This piece is the shin of a small walking robot: it hangs from the knee's yoke and holds the ankle servo. Six a year. Sizes in mm, from the knee axis: x sideways, y rearward, z up.

- Knee yoke: flat underside at z=−26, 26 × 20, with pilot holes for 2 mm tapping screws at (±5.5,±5.5).
- Ankle servo: axis along x at z=−60. Its tail leans 35° forward from upright. The case reaches 30.5 from the axis to the tail, 10.5 to the nose, and is 21 wide; faces x=±14.25. Each face has a 12 mm boss 1 high, and M2 threads 8.5 either side of the centre line, 8.5 noseward and 28.5 tailward of the axis. Lead sockets lie 18 tailward.
- Ankle yoke: swings 70° each way; its 14 mm hubs start at x=±16, its bar 20 from the axis.
- Load: 1.37 N·m at either axis.

Between the servo's face and the yoke's hub there is 1.75 mm. That settles the wall: 1.2 mm of 5052-H32 leaves 0.55 mm of running room. The bracket is laser-cut and folded, with the second cheek closed over a mandrel.

A flat top takes the four yoke screws. At 1.37 N·m the two on one side pull with 1.37 / 0.011 / 2 = 62 N each. Cheeks follow the leaning case and hold it by all eight corner screws, so each of those carries only about 8 N.

The servo's bosses stand proud of its faces and could not pass between closed cheeks. Slots 12.6 mm wide, open at the nose, let it slide in. Windows leave the lead sockets free.

Corner holes are 2.4 mm, because they lie beyond a fold and must absorb its error. A 14 mm lip is folded from the top's front edge and lies over the servo's tail.

The model, in build123d:

```python
"""Shin bracket. The knee axis is the origin. The cheeks are slotted for the ankle servo's bosses."""

import math
from build123d import *

SHEET = 1.2
CLEAR_M2 = 2.2
CLEAR_BENT = 2.4  # for M2 beyond a bend
SERVO_L, SERVO_W, NOSE = 41, 21, 10.5
SERVO_MID, TAIL = SERVO_L / 2 - NOSE, SERVO_L - NOSE
FACE = 14.25
CORNER_PITCH_L, CORNER_PITCH_W = 37, 17  # Kondo KRS-2500 case holes, M2
CORNERS = [(SERVO_MID + i * CORNER_PITCH_L / 2, j * CORNER_PITCH_W / 2) for i in (-1, 1) for j in (-1, 1)]
BOSS_HOLE = 12.6
WINDOW = (12, 24, 6.3)  # in side plates, for the plugs: from, to, half width
YOKE_REACH = 26
BASE_HOLES = [(i * 5.5, j * 5.5) for i in (-1, 1) for j in (-1, 1)]
SHIN = 60
ANKLE_LEAN = 35
LIP_ANGLE, LIP_L = 40, 14


def across(axis, at):
    """The sketch plane square to an axis: its coordinates are (y, z), (x, z) or (x, y)."""
    return {"x": Plane.YZ.offset(at), "y": Plane.XZ.offset(-at), "z": Plane.XY.offset(at)}[axis]


AXES = {"x": Vector(1, 0, 0), "y": Vector(0, 1, 0), "z": Vector(0, 0, 1)}


def outline(corners, plane=Plane.XY):
    """A polygon through (u, v) or (u, v, radius) corners."""
    with BuildSketch(plane) as sketch:
        Polygon(*[c[:2] for c in corners], align=None)
        for u, v, *radius in corners:
            if radius and radius[0]:
                fillet(sketch.vertices().sort_by_distance((u, v, 0))[0], radius[0])
    return sketch.sketch


def box(u0, u1, v0, v1, radius=0):
    return [(u0, v0, radius), (u1, v0, radius), (u1, v1, radius), (u0, v1, radius)]


def pad(axis, start, end, corners, mode=Mode.ADD):
    extrude(outline(corners, across(axis, min(start, end))), abs(end - start), dir=AXES[axis], mode=mode)


def pocket(axis, start, end, corners):
    pad(axis, start, end, corners, Mode.SUBTRACT)


def bosses(axis, start, end, d, spots=((0, 0),), mode=Mode.ADD):
    with BuildSketch(across(axis, min(start, end))) as sketch:
        with Locations(*spots):
            Circle(d / 2)
    extrude(sketch.sketch, abs(end - start), dir=AXES[axis], mode=mode)


def holes(axis, start, end, d, spots=((0, 0),)):
    bosses(axis, start, end, d, spots, Mode.SUBTRACT)


def bend(centre, first, second, length, t):
    """The bend between two walls of sheet; first and second are their outward normals."""
    first, second = Vector(first).normalized(), Vector(second).normalized()
    axis = first.cross(second).normalized()
    section = outline(box(-length / 2, length / 2, t, 2 * t), Plane(centre, x_dir=axis, z_dir=axis.cross(first)))
    revolve(section, Axis(centre, axis), first.get_angle(second))


def leaning(points, axis_z, lean):
    """Points of a servo that leans forward on an axis at axis_z, as (y, z) of its link."""
    c, s = math.cos(math.radians(lean)), math.sin(math.radians(lean))
    return [(-x * s - y * c, axis_z + x * c - y * s, *radius) for x, y, *radius in points]


def plug_window():
    return box(WINDOW[0], WINDOW[1], -WINDOW[2], WINDOW[2], 1.5)


PLATE_EDGE = SERVO_W / 2 + 0.3

top, flat, reach = -YOKE_REACH, FACE - SHEET, 11
low = top - 2 * SHEET
slot = BOSS_HOLE / 2
edge = PLATE_EDGE + 0.2
cheek = leaning([(TAIL + 1, edge, 2), (-edge, edge, 2), (-edge, slot), (0, slot), (0, -slot), (-edge, -slot), (-edge, -edge, 2), (-3, -edge)], -SHIN, ANKLE_LEAN)
down = Vector(0, -math.cos(math.radians(LIP_ANGLE)), -math.sin(math.radians(LIP_ANGLE)))
normal = Vector(0, down.Z, -down.Y)
lip = Plane(Vector(0, -reach, low) + normal * SHEET, x_dir=(-1, 0, 0), z_dir=normal)
with BuildPart() as bracket:
    pad("z", top - SHEET, top, box(-flat, flat, -reach, reach))
    for side in (-1, 1):
        bend((side * flat, 0.5, low), (0, 0, 1), (side, 0, 0), 2 * reach - 1, SHEET)
        pad("x", side * FACE, side * (FACE + SHEET), [(reach, low), (1 - reach, low), *cheek])
    bend((0, -reach, low), (0, 0, 1), normal, 2 * flat - 1, SHEET)
    w = flat - 0.5
    extrude(outline([(-w, 0), (w, 0), (w, LIP_L, 1), (9, LIP_L), (7, LIP_L - 4, 1), (-7, LIP_L - 4, 1), (-9, LIP_L), (-w, LIP_L, 1)], lip), SHEET, dir=normal)
    holes("z", top - SHEET, top, CLEAR_M2, BASE_HOLES)
    holes("x", -FACE - SHEET, FACE + SHEET, BOSS_HOLE, [(0, -SHIN)])
    holes("x", -FACE - SHEET, FACE + SHEET, CLEAR_BENT, leaning(CORNERS, -SHIN, ANKLE_LEAN))
    pocket("x", -FACE - SHEET, FACE + SHEET, leaning(plug_window(), -SHIN, ANKLE_LEAN))

result = bracket.part
```
